Each track drive of a carrier needs a housing that joins gearbox, shaft bearing and hull on one axis. That is 80 a year.

Zero is the hull wall's inner face, positive outboard. The wall (3 mm) and a side plate outside it (5 mm) both have a 60.4 mm hole, and your part must centre the plate. Both have four 9 mm holes on an 85 mm circle at 45 degrees. At 0 and 180 degrees on that circle the wall has 6.6 mm holes, for holding your part before the gearbox comes; the plate has 12 mm holes there, which clear the screws' heads.

The gearbox face lies at -24, with a 70 mm pilot 3 mm high, four M8 threads matching the 9 mm holes, and a 6 mm dowel place at 90 degrees. The 6005 bearing (47 x 12) sits from -13 to -1 and must hold the shaft endways. A 30 x 47 x 7 shaft seal keeps mud out. The shaft's retaining ring, inboard of the bearing, sweeps 33 mm.

Loads: 149 N m of gearbox reaction and 840 N on the bearing.

Everything here must share one axis, so bearing seat, spigot and gearbox pilot are turned on one piece. I choose 6061-T6: it machines fast, weighs a third of steel, and the loads are small.

The body is 110 mm across and 24 mm thick. Outboard, a 60 mm spigot reaches 8 mm through wall and plate and centres both. Inboard, a recess 4 mm deep takes the gearbox's pilot.

The bearing is pressed against a 7 mm shoulder and held by a circlip on its other side, so it fixes the shaft both ways. The seal follows in the same bore. The shoulder's 40 mm eye clears the shaft's retaining ring. At the circlip's groove the spigot's wall is still 5.25 mm.

Four M8 screws pass through into the gearbox; the reaction is 149 / (4 x 0.0425) = 876 N each, which their clamping carries by friction. Two M6 threads hold the flange alone at first, and a dowel clocks the gearbox. The finish is bare aluminium.

CAD program (CadQuery, mm):

```python
"""Drive flange. Centres the gearbox on the shaft bearing; z = 0 is the hull wall's inner face, positive outboard."""

import cadquery as cq

CLEAR = {3: 3.4, 4: 4.5, 5: 5.5, 6: 6.6, 8: 9, 10: 11}  # clearance holes, ISO 273
PITCH = {3: 0.5, 4: 0.7, 5: 0.8, 6: 1, 8: 1.25, 10: 1.5}
LEAD_IN = 0.5
HULL_Y = 235  # half the width over the hull walls
CHEEK_T = 3
TUB_Y = HULL_Y - CHEEK_T
PLATE_T = 5
B6005 = (25, 47, 12, 32)
METAL_PRESS = 0.012
COLLAR_IN = 231
SPIGOT_D = 60
FLANGE_D = 110
FLANGE_T = 24
FLANGE_EYE = 40
FLANGE_NOSE = CHEEK_T + PLATE_T
FLANGE_TAP = 12
DOWEL = (6, 16)
FIXED_SEAT = B6005[1] - METAL_PRESS
BORE_CLIP = (49.5, 1.85, 1.75)
GEAR_PCD = 85
GEAR_PILOT = 70


def half_section(points):
    """The half section (radius, z) of a round piece."""
    return cq.Workplane("XZ").polyline(points).close()


FLANGE_SEAT = COLLAR_IN - B6005[2] - TUB_Y
PILOT_DEEP = 4

r, seat, c = FLANGE_D / 2, FIXED_SEAT / 2, LEAD_IN
clip_groove = (
    cq.Workplane("XY", origin=(0, 0, FLANGE_SEAT + B6005[2]))
    .circle(BORE_CLIP[0] / 2)
    .extrude(BORE_CLIP[1])
)
flange = (
    half_section([
        (GEAR_PILOT / 2 + c, -FLANGE_T),
        (r, -FLANGE_T),
        (r, 0),
        (SPIGOT_D / 2, 0),
        (SPIGOT_D / 2, FLANGE_NOSE - c),
        (SPIGOT_D / 2 - c, FLANGE_NOSE),
        (seat + c, FLANGE_NOSE),
        (seat, FLANGE_NOSE - c),
        (seat, FLANGE_SEAT),
        (FLANGE_EYE / 2, FLANGE_SEAT),
        (FLANGE_EYE / 2, PILOT_DEEP - FLANGE_T),
        (GEAR_PILOT / 2, PILOT_DEEP - FLANGE_T),
        (GEAR_PILOT / 2, c - FLANGE_T),
    ])
    .revolve(360, (0, 0), (0, 1))
    .cut(clip_groove)
)
flange = (
    flange.copyWorkplane(cq.Workplane("XY"))
    .polarArray(GEAR_PCD / 2, 45, 360, 4)
    .hole(CLEAR[8])
    .polarArray(GEAR_PCD / 2, 0, 360, 2)
    .hole(6 - PITCH[6])
    .polarArray(GEAR_PCD / 2, 0, 360, 2)
    .hole(6, FLANGE_TAP)
    .pushPoints([(0, GEAR_PCD / 2)])
    .hole(DOWEL[0] - METAL_PRESS)
)

result = flange
```
